A trolley's removable 48 V lithium pack needs a housing behind a flat metal lid. The cell block is 280 mm wide, 84.5 mm high and 41 mm deep, with its rear edges sloped, and weighs 1.4 kg. The pack slides down between two guides whose faces are 288 mm apart. Each guide has a sprung hook that stands out 2.5 mm from its face and drops over one upper shoulder, but a single thumb must free the pack. At the bottom centre sits a socket 40 mm wide, 16 mm deep and 12.5 mm high, its middle 11.5 mm behind the lid, with two 3 mm leads 18 mm apart. The lid is held by screws of 3 mm. It gets rain, knocks and daily handling; 300 a year.

The case is a tray open toward the lid, 287 mm wide, 113 mm high and 44 mm deep, which leaves 0.5 mm at each guide. PC-ABS in a V0 grade resists knocks, and goes out within 10 seconds once a small flame is taken away. It does not hold back the fire of a burning cell. Walls are 2.5 mm, and between 2.4 and 2.9 mm on the rear slopes.

With 300 parts a year the mould must stay simple, so everything draws one way with 1 degree of draft, or about half a degree in the screws' bores. The socket's notch runs through the whole depth and needs no slide. The two 3.5 mm lead holes, which lie across the draw, are drilled afterwards.

The upper shoulders differ. One is square, so its hook locks until a thumb presses it aside. The other has a ramp 3 mm wide and 7 mm high that pushes its hook aside by itself. A ramp of 2 mm would do so only while the pack is centred: when the pack lies against that guide, the hook reaches 2.5 mm over the shoulder, and up to 0.5 mm of it would catch on the flat beside the ramp. The lid's designer is asked for a ramp of 3 mm on the lid's corner too: with one of 2 mm, its edge would stand out there by up to 1 mm.

The rear slopes follow the cell block, above and below. Seven bosses take the lid's screws, three along the top and four along the bottom, so the rim is held along both long edges for sealing.

The model, in FreeCAD:

```python
"""Battery case. x runs across from its middle, y upward with the case's foot at 172, and z from the rim at 0 to the rear."""

import math
import FreeCAD as App
import Part
from FreeCAD import Vector

SIDES = (1, -1)  # left, right
RAIL = (20, 40)  # section of the rails that carry the guides; PACK_N and MID_N count from their front face
DRAFT, WALL = 1, 2.5  # degrees and mm
PACK_X = 143.5
PACK_S = (172, 285)
PACK_N = (8.5, 52.5)
PACK_RAMP = (3, 7)  # wider than the 2.5 that a hook reaches over the shoulder
PACK_SCREWS = [(x, 276.5) for x in (-120, 0, 120)] + [(x, 180.5) for x in (-130, -45, 45, 130)]
SOCKET = (40, 16, 12.5)
SOCKET_LEADS = (3.5, 18)
MID_N = RAIL[1] / 2
SLANT = math.tan(math.radians(DRAFT))


def pack_corners(inset, z):
    """The square shoulder is locked until a thumb presses its hook aside; the ramp on the other one lifts its hook by itself."""
    half, (s0, s1), (across, down) = PACK_X, PACK_S, PACK_RAMP
    slope = math.hypot(across, down)
    points = [
        (half - inset, s0 + inset),
        (half - inset, s1 - down - inset * (slope - down) / across),
        (half - across - inset * (slope - across) / down, s1 - inset),
        (-half + inset, s1 - inset),
        (-half + inset, s0 + inset),
    ]
    return Part.makePolygon([Vector(x, y, z) for x, y in points + points[:1]])


def pack_notch(inset, deep):
    """The room for the socket in the foot, widening with the draft around its two corners."""
    half = SOCKET[0] / 2 + 0.1 + inset
    low, top = PACK_S[0] - 1, PACK_S[0] + SOCKET[2] + inset
    grow = deep * SLANT
    middle = [(-half, 0), (half, 0), (half + grow, deep), (-half - grow, deep), (-half, 0)]
    middle = Part.Face(Part.makePolygon([Vector(x, low, z) for x, z in middle]))
    back = [(top, 0), (top + grow, deep), (top, deep), (top, 0)]
    back = Part.Face(Part.makePolygon([Vector(-half, y, z) for y, z in back]))
    corner = Part.makeCone(0, grow, deep, Vector(half, top, 0), Vector(0, 0, 1), 90)
    return [
        middle.extrude(Vector(0, top - low, 0)),
        back.extrude(Vector(2 * half, 0, 0)),
        corner,
        corner.mirror(Vector(0, 0, 0), Vector(1, 0, 0)),
    ]


def pack_form(inset=0):
    """The battery case over its rim at z = 0, or the room in it."""
    (s0, s1), deep = PACK_S, PACK_N[1] - PACK_N[0] - inset
    slide = 1.35 * inset
    form = Part.makeLoft([pack_corners(inset, 0), pack_corners(inset + deep * SLANT, deep)], True, True)
    form = form.cut(pack_notch(inset, deep))
    side = [
        (s0 - 1, 0),
        (s1 + 1, 0),
        (s1 + 1, 18 - slide),
        (s1 - 42 - 0.3 * inset, deep),
        (s0 + 24 + 0.4 * inset, deep),
        (s0 - 1, 18 - slide),
        (s0 - 1, 0),
    ]
    side = Part.Face(Part.makePolygon([Vector(-PACK_X - 1, y, z) for y, z in side]))
    side = side.extrude(Vector(2 * PACK_X + 2, 0, 0))
    rear = [e for e in side.Edges if e.CenterOfMass.z > deep - 0.01 and e.BoundBox.XLength > 1]
    side = side.makeFillet(9 - inset, rear)
    return form.common(side)


bosses = []
for x, y in PACK_SCREWS:
    boss = Part.makeCone(3, 3 + 40 * SLANT, 40, Vector(x, y, 0))
    bosses.append(boss.cut(Part.makeCone(1.2, 1.1, 10.5, Vector(x, y, 0))))

case = pack_form().cut(pack_form(WALL).cut(bosses))
leads = [
    Part.makeCylinder(
        SOCKET_LEADS[0] / 2,
        WALL + 2,
        Vector(s * SOCKET_LEADS[1] / 2, PACK_S[0] + SOCKET[2] - 1, MID_N - PACK_N[0]),
        Vector(0, 1, 0),
    )
    for s in SIDES
]
case = case.cut(leads).removeSplitter()

result = case
Part.show(result)
```
